Inside a hollow robot joint, a lining must keep a Ø4 mm harness and a Ø1.6 mm lead off a shaft that spins at 4,800 rpm, and carry the joint's output rotation back to its encoder. Depths run rearward from the output hub's front face. The hub's bore is Ø15.03 and 13.5 deep. The spinning shaft's bore is Ø16, from 66 to 119. An encoder ring, bore Ø14.03 and 5.5 long, has its front face at 120.5, and a 12 × 18 × 4 ball bearing starts at 126.4. A rubber grip with a Ø11.8 × 3.8 bead holds the cables at the front against 20 N. Two joints per robot make 600 a year.

The encoder ring and the bearing go onto the lining from the rear, so its outside steps down in that direction and it slides in from the front. It is turned from drawn 6061 tube, which is light and already has a hole.

A Ø18 head stops on the hub. The Ø15 body is bonded in the hub's bore and leaves 0.5 mm a side inside the spinning shaft. At 120.5 mm a shoulder down to Ø14 sets the encoder ring's place, and the last step is a Ø12 journal for the bearing. That bearing matters: without it the rear end would hang free more than 100 mm behind the hub, and the ring would wander.

The bore is Ø10, which passes both cables side by side. One millimetre inside the mouth, a groove 4 mm wide and 0.7 mm deep squeezes the grip's bead by 0.2 mm a side. The thinnest wall is 1 mm, at the journal.

CAD program (CadQuery, mm):

```python
"""Output tube 25. z points to the front; the output hub's front face, from which the depths run rearward, is at z = 32.5."""

import cadquery as cq

COIL_GAP = 2
BEARING_LIP = 1.5
SPOKE_RELIEF = 0.5
POST_OVER = 10
SPREADER_RELIEF = 1.3
RING_SEAT = 1.4
TUBE_BEARING_W = 4
GRIP_T = 4
GRIP_GROOVE = 0.7
GRIP_LIP = 1
TUBE_HEAD = 1.5

# One size of joint. z points to its output, and z = 0 is the face of the reducer's flange.
tube, tube_bore, journal_d = 14, 10, 12
bearing_w, wave_high = 7, 1.6
out_z, sensor_t = 21, 12
in_z, stack, coil_ends, brake_l = -33.5, 13, 5.5, 15

stack_top = in_z - 3.5
stack_end = stack_top - stack
wall_top = stack_end - coil_ends - COIL_GAP
bearing_floor = wall_top - bearing_w - wave_high
wall_end = bearing_floor - BEARING_LIP
brake_end = wall_end - brake_l
shaft_end = brake_end - 4
post = brake_l + POST_OVER
spreader_z = wall_end - post
hub_top = out_z + sensor_t - SPOKE_RELIEF
tube_body = tube + 1


def grip_groove(top):
    """The corners of the groove for a cable grip, from the mouth inward."""
    r, z = tube_bore / 2, top - GRIP_LIP
    return [
        (r + 0.4, top),
        (r, top - 0.4),
        (r, z),
        (r + GRIP_GROOVE, z),
        (r + GRIP_GROOVE, z - GRIP_T),
        (r, z - GRIP_T),
    ]


def output_tube_profile():
    """The output encoder's ring stops on the shoulder, and the end is bonded in its bearing."""
    seat, shoulder = spreader_z - SPREADER_RELIEF, shaft_end - RING_SEAT
    head, top = tube_body / 2 + 1.5, hub_top + TUBE_HEAD
    end, journal, r = seat - TUBE_BEARING_W, journal_d / 2 - 0.012, tube / 2 - 0.012
    return [
        (tube_bore / 2, end + 0.4),
        (tube_bore / 2 + 0.4, end),
        (journal - 0.3, end),
        (journal, end + 0.3),
        (journal, seat + 0.3),
        (r, seat + 0.3),
        (r, shoulder),
        (tube_body / 2, shoulder),
        (tube_body / 2, hub_top),
        (head, hub_top),
        (head, top),
        *grip_groove(top),
    ]


result = (
    cq.Workplane("XZ")
    .polyline(output_tube_profile())
    .close()
    .revolve(360, (0, 0), (0, 1))
)
```
